A barrow's rear leg hangs from a 25 mm square steel bed tube by this piece, and comes off for packing. An M8 screw crosses the tube at mid-height and runs into a nut on the piece's inner side; take its axis as datum. The leg is 22 mm square tube, leaning back 8 degrees, and its head is centred 2 mm behind the axis, under the tube. A cross member's face is 16 mm behind the axis. The tube's top is the loading surface and must stay clear. A hard set-down puts 700 N up each leg. Mud and rain are normal, and the year's need is 16,000.

The load should go straight into the tube and not through the screw. A channel that straddles the tube from below does this: its web bears on the tube's underside, and the screw only keeps it there.

It is stamped in a progressive die from 1.9 mm S235. The inside is 25.8 mm wide, which allows for coating and for scatter in the welded leg frame. The cheeks are 26 mm high overall and end 0.9 mm below the loading surface.

The channel reaches 15 mm behind the screw, 1 mm short of the cross member. It reaches 24 mm ahead, where the web meets the tube if the barrow is dragged backwards and the foot catches. The screw holes are 8.5 mm. A 6 mm hole in the web opens into the leg's head, so the leg can vent during welding.

The model, in FreeCAD:

```python
"""Leg saddle: x forward, z up. The screw's axis, the brief's datum, lies at x = 15, z = 14.4."""

import FreeCAD as App
import Part
from FreeCAD import Vector

LARGE = 25
BOLT_HOLE = 8.5
SHEET, SHEET_R = 1.9, 2.3  # the bends run along the strip's grain
BRACKET_PLAY = 0.8  # half of it is left after coating; the screw draws the cheeks onto the tube's edge-on walls
BRACKET_CORNER = 3
PILOT = 6  # pilot and drain hole
SADDLE_LENGTH, SADDLE_HEIGHT = 39, 26
SADDLE_HEEL = 15  # behind the screw's axis
LEG_SADDLE = dict(tube=LARGE, height=SADDLE_HEIGHT, length=SADDLE_LENGTH, hole=(SADDLE_HEIGHT and SADDLE_HEEL, SHEET + LARGE / 2), pilot=SADDLE_HEEL)


def edges_at(shape, direction, z):
    """The straight edges along direction at height z."""
    return [
        e
        for e in shape.Edges
        if all(abs(v.Z - z) < 1e-5 for v in e.Vertexes)
        and abs(e.tangentAt(e.FirstParameter).dot(direction)) > 0.999
    ]


def trough(length, width, height, z, radius):
    """A block along x from 0, standing on z, with its two long lower edges rounded."""
    block = Part.makeBox(length, width, height, Vector(0, -width / 2, z))
    return block.makeFillet(radius, edges_at(block, Vector(1, 0, 0), z))


def channel(tube, height, length, hole, pilot):
    """A U of sheet that takes the tube: along x from 0, its back on z = 0, with a bolt hole through both cheeks."""
    inside = tube + BRACKET_PLAY
    outside = inside + 2 * SHEET
    cavity = trough(length, inside, height, SHEET, SHEET_R)
    bolt_hole = Part.makeCylinder(BOLT_HOLE / 2, 2 * outside, Vector(hole[0], -outside, hole[1]), Vector(0, 1, 0))
    pilot_hole = Part.makeCylinder(PILOT / 2, 4 * SHEET, Vector(pilot, 0, -2 * SHEET))
    body = trough(length, outside, height, 0, SHEET_R + SHEET).cut(cavity)
    body = body.makeFillet(BRACKET_CORNER, edges_at(body, Vector(0, 1, 0), height))
    return body.cut(bolt_hole).cut(pilot_hole)


result = channel(**LEG_SADDLE)
Part.show(result)
```
